Running in grease on a 2 mm pin at 300 rpm, this pinion passes up to 1.6 N m from a wheel fixed to it to a servo's output gear. Heights count from the end face of the gear below: the output gear's teeth (33, module 0.5, 20 degrees, shift -0.55, at 11.0 mm centres) reach up to 4.95 mm, the fixed wheel has a 6 mm bore and occupies 5.25 to 8.35, and a bush face closes the room at 8.5. The yearly need is 5,000.

Friction leaves 1.5 N m for the output gear, so the tooth force is 1.5 / 0.00275 = 545 N at the pitch circle, on a pinion little bigger than a pea. It must be hard outside and tough inside: 16MnCr5, turned, hobbed and case-hardened.

Centres of 11.0 mm at module 0.5 leave 11 teeth. So few would be undercut without a shift of at least 0.36; the output gear's -0.55 asks for +0.55, which clears that and thickens the roots.

The teeth run the whole 8.4 mm, so the hob passes straight through. Over the last 3.2 mm they are ground down to 6.03 mm, and their lands press into the wheel's 6 mm bore, 0.03 tight. The shoulder below is the wheel's seat, and the stub passes through the wheel by 0.1 mm, so the pinion and not the wheel runs on the bush. The bore is 2.015 mm and leaves 1.4 mm of steel under the roots. Pressing the wheel on closes it by about 0.009 mm, more than half of its 0.015 mm play on the pin, so it is lapped to 2.015 mm after hardening and pressing.

The part in build123d (millimetres):

```python
"""Third pinion. Fitted stub upward."""

import math
from collections import namedtuple
from build123d import *

Teeth = namedtuple("Teeth", "module count shift tip_d backlash")
slow_backlash = 0.015
pressure_angle = 20
third_pinion_teeth = Teeth(0.5, 11, 0.55, 7, slow_backlash)
centre_pin_d = 2
running_play = 0.015
foot_d = 2.6
third_z = 26
third_pinion_l = 8.4
third_wheel_z = 31.2
third_bore_d = 6
third_stub_d = third_bore_d + 0.03
stub_lead = 0.15
third_stub_l = third_z + third_pinion_l - third_wheel_z
UP = (Align.CENTER, Align.CENTER, Align.MIN)


def level(z):
    return Plane.XY.offset(z)


def polar(r, angle):
    return r * math.cos(angle), r * math.sin(angle)


def gear_plan(teeth, z=0):
    """Involute spur teeth with round roots, one of them on +x."""
    pressure, step = math.radians(pressure_angle), 2 * math.pi / teeth.count
    pitch_r = teeth.module * teeth.count / 2
    base_r, tip_r = pitch_r * math.cos(pressure), teeth.tip_d / 2
    working_r = pitch_r - teeth.module * (1 - teeth.shift)
    root_r, foot_r = working_r - teeth.module / 4, max(working_r, base_r)

    def flank(r, side):
        roll = math.acos(min(1, base_r / r))
        at_pitch = (math.pi / 2 + 2 * teeth.shift * math.tan(pressure) - teeth.backlash / teeth.module) / teeth.count
        half_tooth = at_pitch + math.tan(pressure) - pressure - math.tan(roll) + roll
        return polar(r, side * (step / 2 - half_tooth))

    with BuildSketch() as gap:
        with BuildLine():
            for side in (-1, 1):
                Spline(*[flank(foot_r + (tip_r + 0.02 - foot_r) * (k / 5) ** 2, side) for k in range(6)])
                if foot_r > working_r:
                    Line(flank(working_r, side), flank(foot_r, side))
            ThreePointArc(flank(working_r, -1), (root_r, 0), flank(working_r, 1))
            Polyline(flank(tip_r + 0.02, -1), (tip_r + teeth.module, 0), flank(tip_r + 0.02, 1))
        make_face()
    with BuildSketch(level(z)) as plan:
        Circle(tip_r)
        with PolarLocations(0, teeth.count, start_angle=math.degrees(step / 2)):
            add(gap.sketch, mode=Mode.SUBTRACT)
    return plan.sketch


teeth = third_pinion_teeth
length = third_pinion_l
stub_l = third_stub_l
stub_d = third_stub_d
pin_d = centre_pin_d
foot = 0

stub_r, over = stub_d / 2, teeth.tip_d
with BuildPart() as pinion:
    extrude(gear_plan(teeth), length)
    with BuildSketch(Plane.XZ):
        Polygon((stub_r - stub_lead, foot), (over, foot), (over, stub_l), (stub_r, stub_l), (stub_r, foot + stub_lead), align=None)
        if foot:
            with Locations((foot_d / 2, 0)):
                Rectangle(over - foot_d / 2, foot, align=Align.MIN)
    revolve(axis=Axis.Z, mode=Mode.SUBTRACT)
    Cylinder((pin_d + running_play) / 2, length, align=UP, mode=Mode.SUBTRACT)

result = pinion.part
```
